Inside a sealed underwater pod, this piece fixes a motor to a plastic bulkhead, carries most of the motor's 7.5 W of heat into it, and holds a 0.2 kg tray of electronics. Measure from the bulkhead's face and the motor's axis.

The motor has a 13 mm boss and two M3 holes, 25 mm apart on the vertical line. The bulkhead offers four bosses for 2.9 mm screws in a 30.4 mm square, and a peg, 2.9 mm at its root, 14 mm to one side. Its face has a bore for the motor's boss, and pockets 6.2 mm wide and 2.7 mm deep for the heads of the motor's screws. On the other side, the tray has two screw bosses for 2.9 mm screws, 71 and 84 mm behind the face. They end 22 mm from the axis, between cheeks 16.1 mm apart. The motor can is 35.8 mm across, and the pod's bore is 55.8 mm at the tray. Stall torque is 0.22 N m. The air is dry, and 50,000 are made a year.

Steel conducts the heat and holds the motor without creeping, and a zinc coat is enough in a dry pod. At this volume a progressive die makes the piece complete: pierce, notch, bend, cut off.

The foot is a flat 40 mm square, 1.5 mm thick, so it spreads the motor's heat over the bulkhead. It has a 13.2 mm hole for the boss, 3.4 mm holes for the motor's screws and 3.2 mm holes for the bulkhead's. Stall torque loads each of those four by only 0.22 / 0.0215 / 4 = 2.6 N. The peg's hole lies off centre, so the bracket can't go on turned.

A tongue 16 mm wide bends back from one edge and reaches 88.5 mm back, past the motor, with 4.1 mm of air between them. It fits between the tray's cheeks, which line the tray up before its two screws go in. The bend has an inside radius of 1.5 mm, equal to the thickness.

CAD program (OpenSCAD, mm):

```openscad
// Motor bracket. Holds the motor on the dry side of the bulkhead and passes its heat to it.

$fn = 96;
eps = 0.01;

CLEAR = 3.2;
DOWEL_D = 3;
PEG_Y = -14;
MOTOR_X = 187;
MOTOR_BOSS_D = 13;
MOTOR_HOLES = 25;

BRACKET_T = 1.5;
BRACKET_W = 40;
BRACKET_R = 5;
BRACKET_PITCH = 30.4;
BRACKET_BEND_R = 1.5;
MOTOR_CLEAR = 3.4;

TONGUE_W = 16;
TONGUE_R = 3;
TONGUE_Y = 22;
TONGUE_END = 274;
TONGUE_SCREWS = [256.5, 269.5];

BRACKET_X = MOTOR_X - BRACKET_T;

r = BRACKET_BEND_R;
t = BRACKET_T;
edge = BRACKET_W / 2;
end = TONGUE_END - BRACKET_X;

// Points on an arc about centre c, from angle a to angle b.
function arc(c, r, a, b, n = 24) =
    [for (i = [0:n]) let (q = a + (b - a) * i / n) c + r * [cos(q), sin(q)]];

module plate() {
    rotate([90, 0, 90])
        linear_extrude(t)
            difference() {
                offset(r = BRACKET_R)
                    square(BRACKET_W - 2 * BRACKET_R, center = true);
                circle(d = MOTOR_BOSS_D + 0.2);
                for (z = [-1, 1] * MOTOR_HOLES / 2)
                    translate([0, z]) circle(d = MOTOR_CLEAR);
                for (y = [-1, 1] * BRACKET_PITCH / 2, z = [-1, 1] * BRACKET_PITCH / 2)
                    translate([y, z]) circle(d = CLEAR);
                translate([PEG_Y, 0]) circle(d = DOWEL_D);
            }
}

// The bend and the tongue, seen from the side.
module tongue_profile() {
    bend = [t + r, TONGUE_Y - r];
    polygon(concat(
        [[0, edge - eps], [t, edge - eps]],
        arc(bend, r, 180, 90),
        [[end + eps, TONGUE_Y], [end + eps, TONGUE_Y + t]],
        arc(bend, r + t, 90, 180)
    ));
}

// The tongue's width, rounded end and screw holes, in X and Z.
module tongue_plan() {
    difference() {
        hull() {
            translate([-eps, -TONGUE_W / 2]) square([t, TONGUE_W]);
            for (z = [-1, 1] * (TONGUE_W / 2 - TONGUE_R))
                translate([end - TONGUE_R, z]) circle(TONGUE_R);
        }
        for (x = TONGUE_SCREWS)
            translate([x - BRACKET_X, 0]) circle(d = CLEAR);
    }
}

module tongue() {
    intersection() {
        linear_extrude(TONGUE_W + 2, center = true) tongue_profile();
        translate([0, TONGUE_Y, 0])
            rotate([90, 0, 0])
                linear_extrude(4 * t, center = true) tongue_plan();
    }
}

union() {
    plate();
    tongue();
}
```
